This arm carries one sprung drive wheel of a warehouse robot, with its reducer and motor. Two a robot, 600 a year.

Take the axle as datum. The arm swings about a 32 mm steel tube that crosses it 150 ahead and 34 below. The spring presses down 138 behind, on a steel pad 44 long and 10 thick with its underside 1 below the axle; the pad sits on the arm's wheel side. The reducer's flange is on the other side, with a 90 mm spigot through the arm and six M6 threads on a 108 circle, one straight above the axle. The wheel's inner face is 17 from that flange.

The floor plate's top is 60 below, open for 110 either side of the axle. The wheel moves 9 mm each way. Expect 1,200 N up at the wheel, 36 mm outside the arm's middle, 570 N from the spring, and 700 N sideways at the floor, 100 below.

The space beside the wheel decides the form. Of 17 mm, 12 go to the arm and 3.3 to button heads, which leaves 1.7. So it is one flat plate of S235, laser-cut; tube and pad are welded to it and the whole is powder coated, except for the spigot's hole, the faces under the reducer's flange and the screw heads, and the inside of the tube. These are masked: the spigot has only 0.1 of play a side, which a coat of 0.06 to 0.1 would all but fill, and screws that clamp on powder work loose. Plugs close the spigot's hole and both ends of the tube, a 122 mm disc covers the seat of the 120 mm flange, and a 12 mm dot covers the seat of each 10.5 mm screw head. Hardly any bare steel shows once the reducer is on.

The spigot's hole is 90.2 and the outline swells round it, so at least 8 mm of metal stays outside the screw holes. That swelling dips below the floor plate's level only where the plate is open. A straight tail, 44 high, runs back beside the spring and takes the pad's edge.

Up and down, bending is light, because the plate stands on edge. Sideways matters more. The neck behind the pivot is about 50 x 12, and the side push, 120 mm behind it, bends it to 70 MPa. Wheel offset and side push also twist it with about 100 N m, or 50 MPa of shear. Together that is about 110 MPa, against a yield of 235.

CAD program (CadQuery, mm):

```python
"""Swing arm. The origin lies on the floor, 100 straight below the axle; x runs to the rear and y up."""

import cadquery as cq

WHEEL_D = 200
AXLE_Z = WHEEL_D / 2
SWING_T = 12
PIVOT = (-150, 66)
CLEAR = {3: 3.4, 4: 4.5, 5: 5.5, 6: 6.6, 8: 9, 10: 11, 12: 13.5}


def plate(corners, thickness):
    """A plate through (u, v) corners; a third number rounds that corner."""
    body = cq.Workplane("XY").polyline([c[:2] for c in corners]).close().extrude(thickness)
    for u, v, r in (c for c in corners if len(c) > 2):
        body = body.edges(cq.selectors.NearestToPointSelector((u, v, thickness / 2))).fillet(r)
    return body


result = (
    plate([(-174, 42, 14), (-144, 42), (-90, 47), (0, 31, 68), (118, 82), (160, 82, 6), (160, 126, 6), (118, 126), (0, 176, 68), (-60, 151), (-120, 94, 20), (-174, 90, 14)], SWING_T)
    .faces(">Z").workplane(origin=(0, AXLE_Z, 0))
    .hole(90.2)  # the reducer's pilot; masked from the powder, like the seats of flange and screw heads and the tube's inside
    .faces(">Z").workplane(origin=(0, AXLE_Z, 0))
    .polarArray(108 / 2, 30, 360, 6)
    .hole(CLEAR[6])
    .faces(">Z").workplane(origin=(0, 0, 0))
    .pushPoints([PIVOT])
    .hole(32.2)
)
```
